This is the pivot of a suspension arm on an indoor transport robot; each robot has two, so 600 a year. All positions are from the middle of the shaft, along its axis.

The arm's steel sleeve has a 25 mm bore and reaches 49.8 mm each way. Beside it, from 50 to 70 mm on each side, sit the 25 mm balls of two lined spherical bearings, held in seats on the frame. Each seat reaches 72 mm from the middle, 2 mm past its ball, and leaves a 37 mm hole round the shaft there; whatever secures the shaft must fit into it or stay outside the seat. The arm swings 3° each way, and the balls turn in their linings. One bearing can carry up to 8 kN across the shaft, and the load changes in every curve.

A fitter must be able to push the shaft through by hand and secure it without reaching between arm and frame. Nothing may stand more than 10 mm beyond the balls.

The bearings fix the diameter, so the work lies in fit, surface and end retention.

The load acts 10.2 mm outside the sleeve's end: 8 kN makes 82 Nm, or 53 MPa in a 25 mm bar. Strength is ample. I still choose heat-treated 42CrMo4, turned and ground, because a hand-fitted shaft works slightly in its bores as the load changes, and a soft surface would fret.

- The diameter is 24.96 mm, which leaves 0.04 mm in a 25 mm bore for assembly by hand.
- The length is 148 mm, 4 mm beyond each ball.
- A groove at each end, 1.3 mm wide and 23.9 mm in diameter, takes a standard retaining ring. It starts 70.4 mm from the middle, 0.4 mm outside the ball. It lies outboard of the bearing, so it sees no bending. The ring sits inside the seat's 37 mm hole; spread over the shaft it needs about 34 mm, so it goes in from outside.
- Chamfers of 0.8 mm lead the shaft in.

CAD program (build123d, mm):

```python
"""Rocker shaft."""

from build123d import *

SHAFT_D = 25
PLAY = 0.04
GE_25 = (SHAFT_D, 42, 20, 16, 35.5)
SHAFT_END = 4
ROCKER_BOSS = (246, 346)
GROOVE = {16: 15.2, 20: 19, 25: 23.9}
GROOVE_W, END_PLAY = 1.3, 0.4


def groove(d, z, x=0):
    with BuildSketch(Plane((x, 0, z))) as ring:
        Circle(d)
        Circle(GROOVE[d] / 2, mode=Mode.SUBTRACT)
    extrude(ring.sketch, GROOVE_W, mode=Mode.SUBTRACT)


def pivot_span(boss_length):
    """From the middle of a boss to its retaining ring."""
    return boss_length / 2 + GE_25[2] + END_PLAY


ROCKER_SPAN = pivot_span(ROCKER_BOSS[1] - ROCKER_BOSS[0])
span = ROCKER_SPAN

with BuildPart() as shaft:
    Cylinder((SHAFT_D - PLAY) / 2, 2 * round(span + SHAFT_END))
    chamfer(shaft.edges().filter_by(GeomType.CIRCLE), 0.8)
    groove(SHAFT_D, span)
    groove(SHAFT_D, -span - GROOVE_W)

result = shaft.part
```
